This plate holds the free end of a toothed belt that pulls a gantry back and forth. It carries the idler wheel and sets the belt's tension. There is one on each side of the machine, 240 a year.

Zero is the wheel's axis, x points away along the belt and y points up. The plate sits on the flat side of a 40 mm frame tube that spans y = -22 to -62. The tube has holes for M6 bolts at x = 14 and 62, y = -42. The belt's middle runs 19 mm from the tube's side. The wheel is 20 mm wide, its inner rings stand 1 mm proud, and it turns on an M8 screw. Its flanges are 36 mm across. On the left side of the machine a table post stands behind the wheel, from x = -21.

A finger guard, 22 mm high, stands between the belt's runs from x = 20 to 45. It has M4 screws at x = 35, y = ±5.5. The belt has 5 mm pitch and is clamped tooth by tooth. It pulls with up to 400 N along x.

The belt line sets the thickness: 19 - 10 - 1 = 8 mm. In S235 that gives the M8 axle screw a thread as deep as its diameter. The plate is laser-cut, drilled, tapped and zinc plated.

Moving the belt by one tooth in its clamp changes the loop by 5 mm, and so the wheel's place by 2.5 mm. The two bolt slots allow 8 mm of slide, 4 mm each way. The left wheel meets the table post 21 - 18 = 3 mm out from the middle. Kept 1 mm off the post, it has 4 + 2 = 6 mm of slide, still enough to set any tension between teeth.

The pull acts 42 mm above bolts that are 48 mm apart. Each bolt must hold 400 × 42 / 48 = 350 N vertically and 200 N along the belt, 403 N together. With an assumed 6,000 N of preload and a friction of 0.15, it holds 900 N.

The plate extends behind the finger guard and has its two M4 threads. A sloping corner removes metal beyond it. Holes and threads go right through, so the same plate fits both sides of the machine.

CAD program (build123d, mm):

```python
"""Idler plate. Its slots tension the belt. Here the belt runs toward -x, against the brief's x, and z = 0 is the middle of the plate's thickness."""

from typing import NamedTuple
from build123d import *

DOWN = (0, 0, -1)
CUT = Mode.SUBTRACT


class Screws(NamedTuple):
    """One fastening: like screws, the way that their shanks point, and where their heads bear."""

    kind: str
    d: int
    length: int
    way: tuple
    seats: list


def grid(xs, ys, zs):
    """All points of these coordinates; each is one number or several."""
    xs, ys, zs = ([v] if isinstance(v, (int, float)) else v for v in (xs, ys, zs))
    return [(x, y, z) for x in xs for y in ys for z in zs]


def pair(middle, apart):
    return middle - apart / 2, middle + apart / 2


CAP = "Cap screw"
CLEARANCE = {3: 3.4, 4: 4.5, 5: 5.5, 6: 6.6, 8: 9, 10: 11}
TUBE = 40
FRAME_TOP = 695
LINTEL = FRAME_TOP - TUBE
Y_SHAFT_Z = 717
LUG_T, LUG_LOW = 8, LINTEL - Y_SHAFT_Z
NIP_TO = 45
NIP_T = 20
NIP_SCREWS = Screws(CAP, 4, 25, DOWN, grid(35, pair(0, 11), NIP_T))
IDLER_BOLTS, IDLER_SLIDE = (-62, -14), 8


def boss(points, way, d, length, mode=Mode.ADD):
    """A cylinder from each point, that way."""
    with Locations(*[Plane(p, z_dir=way) for p in (points if isinstance(points, list) else [points])]):
        Cylinder(d / 2, length, align=(Align.CENTER, Align.CENTER, Align.MIN), mode=mode)


def bore(points, way, d, depth):
    boss(points, way, d, depth, CUT)


def outline(points, plane=Plane.XY, radius=0, corners=None):
    """A polygon; radius rounds all its corners, or those listed."""
    with BuildSketch(plane, mode=Mode.PRIVATE) as sketch:
        turning = sum(a[0] * b[1] - a[1] * b[0] for a, b in zip(points, [*points[1:], points[0]]))
        Polygon(*(points if turning > 0 else points[::-1]), align=None)
        if radius:
            chosen = [Vector(points[k]) for k in corners or range(len(points))]
            fillet([v for v in sketch.vertices() if any((Vector(v) - p).length < 1e-4 for p in chosen)], radius)
    return sketch.sketch


def slot(a, b, way, width, depth, mode=CUT):
    """A round-ended slot from a to b, cut that way."""
    a, b = Vector(a), Vector(b)
    with BuildSketch(Plane((a + b) / 2, x_dir=b - a, z_dir=way), mode=Mode.PRIVATE) as sketch:
        SlotCenterToCenter((b - a).length, width)
    extrude(sketch.sketch, amount=depth, dir=way, mode=mode)


with BuildPart() as plate:
    extrude(outline([(-80, LUG_LOW + 4), (16, LUG_LOW + 4), (16, 16), (-NIP_TO, 16), (-80, -26)], radius=5), amount=LUG_T / 2, both=True)
    Hole(4)
    bore([(-x, y, z) for x, y, z in NIP_SCREWS.seats], DOWN, NIP_SCREWS.d, NIP_T + LUG_T)
    for x in IDLER_BOLTS:
        slot((x - IDLER_SLIDE / 2, LUG_LOW + TUBE / 2, LUG_T), (x + IDLER_SLIDE / 2, LUG_LOW + TUBE / 2, LUG_T), DOWN, CLEARANCE[6], 2 * LUG_T)

result = plate.part
```
